A 6.5 kg battery lies on the steel deck of a mobile robot that also travels by van. This part lies under it and stops it from sliding forward or back. Two straps, designed separately, hold it down and sideways.

Datum: the battery's centre on the deck.

- Battery: 250 mm wide (left to right), 160 mm deep, 130 mm high.
- Foam 4.5 mm thick, to be squeezed to 3 mm, goes along both long sides.
- M5 threads in the deck at 142.5 mm left and right, 65 mm before and behind. The straps' feet, 25 mm wide, are screwed down through this part.
- Load: 51 N forward or back when the van brakes hard, at 0.8 g.
- Room: 165 mm to each side for bolt heads beyond; 88 mm behind, where a cable grommet stands.
- Make five a year.

The part must locate the battery in one direction and lie flat under strap feet. A shallow channel in 1.5 mm S235 does both with two bends.

The flanges stand 166 mm apart inside: the battery's 160 mm plus 3 mm of squeezed foam on each side. They are 22 mm high, enough for a 15 mm strip of foam. A load of 51 N spread along a flange bends it very little, so thicker sheet would only add weight.

The channel is 305 mm long, which carries its floor 10 mm past the screws. Four 5.5 mm holes match the deck's threads, so the straps' screws hold the tray too and it needs none of its own. A window of 190 x 100 mm takes out weight and leaves a 30 mm rim under the battery all round. The tray is laser-cut, bent and zinc-plated.

CAD program (OpenSCAD, mm):

```openscad
// Battery tray.

$fn = 96;

BATTERY = [250, 160, 130];
TRAY_T = 1.5;
STRAP_PITCH = 130;
STRAP_FOOT = 16;
TRAY_H = 22;
LINER_GAP = 3;
CLEAR_M5 = 5.5;  // ISO 273, medium
eps = 0.01;

STRAP_SPAN = BATTERY[0] + 2 * (TRAY_T + STRAP_FOOT);

y = (BATTERY[1] + TRAY_T) / 2 + LINER_GAP;  // middle line of the side walls

// The four corners of a rectangle.
module grid(across, along) {
    for (x = [-across / 2, across / 2], y = [-along / 2, along / 2])
        translate([x, y, 0]) children();
}

module panel(width, height, radius) {
    offset(r = radius)
        square([width - 2 * radius, height - 2 * radius], center = true);
}

// The space inside the bent sheet, running on past the top of its walls.
module inside(width, height, t) {
    translate([0, t + (height + t) / 2])
        panel(width, height + t, t);
}

// The section of a sheet, bent at an inside radius of one thickness.
module folded(width, height, t) {
    intersection() {
        difference() {
            offset(r = t) inside(width - 2 * t, height, t);
            inside(width - 2 * t, height, t);
        }
        translate([-width / 2 - 1, -1])
            square([width + 2, height + 1]);
    }
}

difference() {
    rotate([90, 0, 90])
        linear_extrude(STRAP_SPAN + 20, center = true)
            folded(2 * y + TRAY_T, TRAY_H, TRAY_T);

    translate([0, 0, -eps]) {
        grid(STRAP_SPAN, STRAP_PITCH)
            cylinder(d = CLEAR_M5, h = TRAY_T + 2 * eps);

        linear_extrude(TRAY_T + 2 * eps)
            panel(BATTERY[0] - 60, BATTERY[1] - 60, 15);
    }
}
```
